Coupling piece between a motor-driven spindle and the rubber mount that carries the doll in a birthing manikin. It is taken off for cleaning without tools, and lives among lubricant and wash water.

Distances run outward from the face of the spindle's housing.
- Spindle nose: 11.96 mm in diameter, 21 mm long, with a 2.2 mm cross hole at 14 mm.
- A 2 mm spring clip, R-shaped to hug a 24 mm round, goes through both.
- Rubber mount: its flat end lies at 32 mm, with an M8 stud 10 mm long pointing back at you. It mustn't unscrew when the drive reverses.
- Home sensor on the housing, 3.5 mm high. It needs a 6 x 3 mm magnet to pass at a radius of 18 mm, 1 to 2 mm away. The sensor's screw head stands 5.5 mm high and reaches in to a radius of 25 mm.

Loads: 2 N m and 130 N of thrust; peaks of 3 N m and 260 N. Quantity: 200 a year.

Everything but the cross holes and the magnet's seat lies round one axis, so this is a turned piece. Aluminium stands the wash water and doesn't disturb the magnet's field.

The body is 24 mm round, as the clip wants, and runs from 5 to 32 mm. A 12 mm bore slides over the spindle's nose. The clip's wire is the only link, so it carries torque and thrust together: 3 N m across 12 mm is 250 N on each side, and the thrust adds 130 N. Together that is 282 N on 3.1 mm², or 90 MPa, which is little for spring steel.

An M8 thread in the outer end takes the mount's stud. An M4 set screw from the side, 4 mm from that end, locks it against reversing.

At the inner end a flange 46 mm across and 4 mm thick carries the magnet in a 6.1 mm hole at 18 mm radius. Its face at 5 mm leaves 1.5 mm to the sensor, and its 23 mm radius passes inside the screw head.

The part in build123d (millimetres):

```python
"""Drive adapter."""

import math
from typing import NamedTuple
from build123d import *

class Bore(NamedTuple):
    """A drilled hole."""

    at: tuple
    way: tuple
    d: float  # of the thread, if it is tapped
    depth: float
    thread: float = 0  # tapped so deep
    sink: float = 0  # countersunk to this diameter
    reamed: bool = False


UP = (0, 0, 1)
DOWN = (0, 0, -1)
PITCH = {2: 0.4, 3: 0.5, 4: 0.7, 5: 0.8, 6: 1, 8: 1.25, 10: 1.5}
GLUE_GAP = 0.05
SPINDLE_TIP = 21
ADAPTER_D = 24
ADAPTER_BORE = 12
ADAPTER = (5, 32)
FLAG = (46, 4)
MAGNET = (6, 3)
MAGNET_R = 18
MOUNT, MOUNT_STUD, STUD_SET = (40, 20), (8, 10), 4  # a set screw locks each stud, so far from the mount
MOUNT_END = ADAPTER[1] + MOUNT[1]
CLIP_AT = 14
CLIP_HOLE = 2.2


def polar(radius, angle, centre=(0, 0)):
    return (centre[0] + radius * math.cos(math.radians(angle)), centre[1] + radius * math.sin(math.radians(angle)))


def rod(d, start, way, length):
    """A cylinder from start along way."""
    return Solid.make_cylinder(d / 2, length, Plane(start, z_dir=way)).rotate(Axis(start, way), 37)


def outline(corners):
    """A face from corners x, y, radius."""
    points, edges = [Vector(x, y) for x, y, _ in corners], []
    for k, (_, _, radius) in enumerate(corners):
        p = points[k]
        back, on = (points[k - 1] - p).normalized(), (points[(k + 1) % len(points)] - p).normalized()
        half = math.radians(back.get_angle(on)) / 2
        run = radius / math.tan(half)
        edges.append((p + back * run, p + (back + on).normalized() * (radius / math.sin(half) - radius), p + on * run) if radius else (p,))
    arcs = [Edge.make_three_point_arc(*e) for e in edges if len(e) == 3]
    face = Face(Wire(arcs + [Edge.make_line(edges[k - 1][-1], e[0]) for k, e in enumerate(edges)]))
    return face if face.normal_at().Z > 0 else -face


def drill(bores):
    """Cuts the holes from the part that is being built."""
    holes = [rod(b.d - PITCH[b.d] if b.thread else b.d, b.at, b.way, b.depth) for b in bores]
    threads = [rod(b.d, b.at, b.way, b.thread) for b in bores if b.thread]
    sinks = [Solid.make_cone(b.sink / 2, 0, b.sink / 2, Plane(b.at, z_dir=b.way)) for b in bores if b.sink]
    for cuts in filter(None, (holes, threads, sinks)):
        add(cuts, mode=Mode.SUBTRACT)


def turned(*profile):
    """Adds a body of revolution about Z, from points diameter, z."""
    revolve(Plane.XZ * outline([(d / 2, z, 0) for d, z in profile]), Axis.Z)


SENSOR_ANGLE = -45


def clip_bore(d):
    return Bore((d / 2, 0, CLIP_AT), (-1, 0, 0), CLIP_HOLE, d + 1)


STUD_THREADS = [Bore((0, 0, z), way, MOUNT_STUD[0], MOUNT_STUD[1] + 5.5, MOUNT_STUD[1] + 3) for z, way in ((ADAPTER[1], DOWN), (MOUNT_END, UP))]
STUD_SET_BORES = [Bore((ADAPTER_D / 2, 0, z), (-1, 0, 0), 4, 12, 10.5) for z in (ADAPTER[1] - STUD_SET, MOUNT_END + STUD_SET)]
NOSE_SOCKET = Bore((0, 0, ADAPTER[0]), UP, ADAPTER_BORE, SPINDLE_TIP + 1 - ADAPTER[0])
ADAPTER_BORES = [clip_bore(ADAPTER_D), STUD_SET_BORES[0], Bore((*polar(MAGNET_R, SENSOR_ANGLE), ADAPTER[0]), UP, MAGNET[0] + 2 * GLUE_GAP, FLAG[1] + 2)]

start, end = ADAPTER
with BuildPart() as adapter:
    turned((0, start), (FLAG[0], start), (FLAG[0], start + FLAG[1]), (ADAPTER_D, start + FLAG[1]), (ADAPTER_D, end - 1), (ADAPTER_D - 2, end), (0, end))
    drill([NOSE_SOCKET, STUD_THREADS[0], *ADAPTER_BORES])

result = adapter.part
```
